- Turns dirty water and air from a level suction hose up into a port in the deck of a floor scrubber.
- Datum: the port's vertical axis, and the seating plane of two cast bosses under the deck.
- The bosses are 10 mm across, 30 mm to each side of the axis, tapped M4.
- The port is about 28 mm wide. Its sealing face is 3.5 mm above the seating plane, and a foam ring of 44 × 32 × 5 mm goes between.
- The hose comes from the front. Its axis is 21 mm below the plane, its cuff has a 28 mm bore and ends 22 mm ahead of the port's axis. A spring clip 8 mm wide holds it.
- The hose flexes by a few millimetres all day; suction reaches 20 kPa.
- The floor is 74.5 mm below the plane.
- Make 4,000 a year.

Low pressure, wet dirt and a hollow bend point to an ABS moulding. The upright bore is cored from above and the spigot's bore by a slide from the front, so the bend needs no loose core.

A 76 × 44 mm flange, 2.5 mm thick, rests on the two bosses. They set the distance to the port, so the 5 mm ring is always squeezed to 3.5 mm however hard the screws are turned.

The upright cup is 31 mm across at its closed foot and ends 36.5 mm below the seat, which leaves 38 mm to the floor. The spigot reaches 36 mm ahead of the axis and gives the cuff 14 mm of grip. At 28.6 mm across its end it stretches the cuff slightly, and the clip does the rest as the hose flexes. Its bore runs from 22.3 to 23 mm, widening toward the hose so that the slide can draw.

The part in CadQuery (millimetres):

```python
"""Waste elbow. The floor is z = 0 and the seating plane z = 74.5; the port's axis stands at x = 0, y = 264, and the front is -y."""

import math
import cadquery as cq

THIN = 2.5
PORT_Y = 264  # the port's axis
TUBE = (11.5, 14, 16.5)  # radii of the waste way: bore, spigot, hose
ELBOW_Z, ELBOW_SCREWS = 74.5, [(30, PORT_Y), (-30, PORT_Y)]
OUTLET_Z = 53.5


def tan(degrees):
    return math.tan(math.radians(degrees))


def post(x, y, root, tip, d, draft=0.7):
    """A boss or core pin, d across at z = tip."""
    height = abs(tip - root)
    return cq.Solid.makeCone(
        d / 2 + height * tan(draft), d / 2, height, cq.Vector(x, y, root), cq.Vector(0, 0, tip - root)
    )


AHEAD = cq.Vector(0, -1, 0)
ELBOW_END = PORT_Y - 36


def elbow_form(wall=0.0):
    return post(0, PORT_Y, ELBOW_Z + bool(wall), OUTLET_Z - TUBE[1] - 1.5 + wall, 2 * (TUBE[1] + 1.5 - wall))


def elbow_spigot():
    return cq.Solid.makeCone(
        TUBE[1] + 0.65, TUBE[1] + 0.3, PORT_Y - ELBOW_END, cq.Vector(0, PORT_Y, OUTLET_Z), AHEAD
    )


def elbow_bore():
    return cq.Solid.makeCone(
        TUBE[0] - 0.35, TUBE[0], PORT_Y - 4 - ELBOW_END, cq.Vector(0, PORT_Y - 4, OUTLET_Z), AHEAD
    )


def make_waste_elbow():
    """Screwed under the deck on a gasket; the hose is clipped to its spigot"""
    flange = (
        cq.Workplane("XY", origin=(0, PORT_Y, ELBOW_Z - THIN))
        .rect(76, 44)
        .extrude(THIN)
        .edges("|Z")
        .fillet(21)
        .faces(">Z")
        .workplane(origin=(0, 0, ELBOW_Z))
        .pushPoints(ELBOW_SCREWS)
        .hole(4.5)
    )
    return (
        flange
        .union(cq.Workplane(obj=elbow_form()))
        .union(cq.Workplane(obj=elbow_spigot()))
        .cut(cq.Workplane(obj=elbow_form(THIN)))
        .cut(cq.Workplane(obj=elbow_bore()))
    )


result = make_waste_elbow()
```
